The face of our toy rover wants two round eyes that read as lenses from across a room. Each sits on the end of a stalk 7.2 across; call that face zero, forward positive.

A pin stands out of the stalk. First comes a collar 6 across and 0.8 high, then a 4.8 shank to 7.7. The shank has a springy ridge, 5.0 across, from 5.7 to 6.5, which is made to grip in a 4.9 hole. The pin should not stick out in front. The other eye's axis is 15.6 to the side, and the two must stay visibly apart.

Children push the eyes on either way round. There is no load beyond their fingers. 40,000 a year.

For the look of a lens I want a broad face, and 11.2 across still leaves 4.4 between the two eyes. The length is 7.8, which just covers the pin.

The bore is 4.9, with a counterbore 6.2 across and 0.8 deep at both ends, so the collar sinks in whichever way a child turns the eye. The ridge grips on the plain part between them.

A solid disc this thick would sink as it cools. The outside is therefore a spool: two flanges about 2.3 thick, with a groove down to 7.6 between them, which leaves a 1.35 wall round the bore. Each face has a ring recess 1 mm deep, from 7.4 to 9.4 across, crossed by four thin webs. It thins the flange and draws the lens rim.

It is ABS, injection moulded and parted along the axis because of the groove, with slides for the bore and faces.

The model, in OpenSCAD:

```openscad
/* Eye. The origin is its middle and +z points forward, so the stalk's face lies at z = -3.9. */

$fn = 96;

PITCH = 8;
GAP = 0.1;  // the eye is this much shorter than PITCH at each end
HOLE_D = 4.9;  // round bore for the pin
CBORE_D = 6.2;
CBORE_H = 0.8;
EDGE = 0.15;
LEAD_IN = 0.3;
EYE_D = 11.2;
EYE_FLANGE = 2.3;
EYE_GROOVE_D = 7.6;
EYE_RING = [7.4, 9.4, 1];  // recess in each face: inner and outer diameter, depth
EYE_WEB = 0.9;
eps = 0.01;

function span(studs) = studs * PITCH - 2 * GAP;

// A profile and its mirror image in z = 0.
function both_ends(half) =
    concat(half, [for (i = [len(half) - 1 : -1 : 0]) [half[i][0], -half[i][1]]]);

// A profile of (radius, z) revolved about z.
module turned(profile) {
    rotate_extrude() polygon(profile);
}

end = span(1) / 2;
ring_in = EYE_RING[0];
ring_out = EYE_RING[1];
depth = EYE_RING[2];

module webs() {
    height = depth - EDGE + eps;  // rooted in the floor of the recess
    for (side = [-1, 1], angle = [45 : 90 : 315])
        rotate([0, 0, angle])
            translate([(ring_in + ring_out) / 4, 0, side * (end - EDGE - height / 2)])
                cube([(ring_out - ring_in) / 2 + LEAD_IN, EYE_WEB, height], center = true);
}

union() {
    turned(both_ends([
        [HOLE_D / 2, end - CBORE_H],
        [CBORE_D / 2, end - CBORE_H],
        [CBORE_D / 2, end],
        [ring_in / 2, end],
        [ring_in / 2 + GAP, end - depth],
        [ring_out / 2 - GAP, end - depth],
        [ring_out / 2, end],
        [EYE_D / 2 - LEAD_IN, end],
        [EYE_D / 2, end - LEAD_IN],
        [EYE_D / 2, end - EYE_FLANGE + GAP],
        [EYE_GROOVE_D / 2, end - EYE_FLANGE - LEAD_IN]
    ]));
    webs();  // four webs cross each recess
}
```
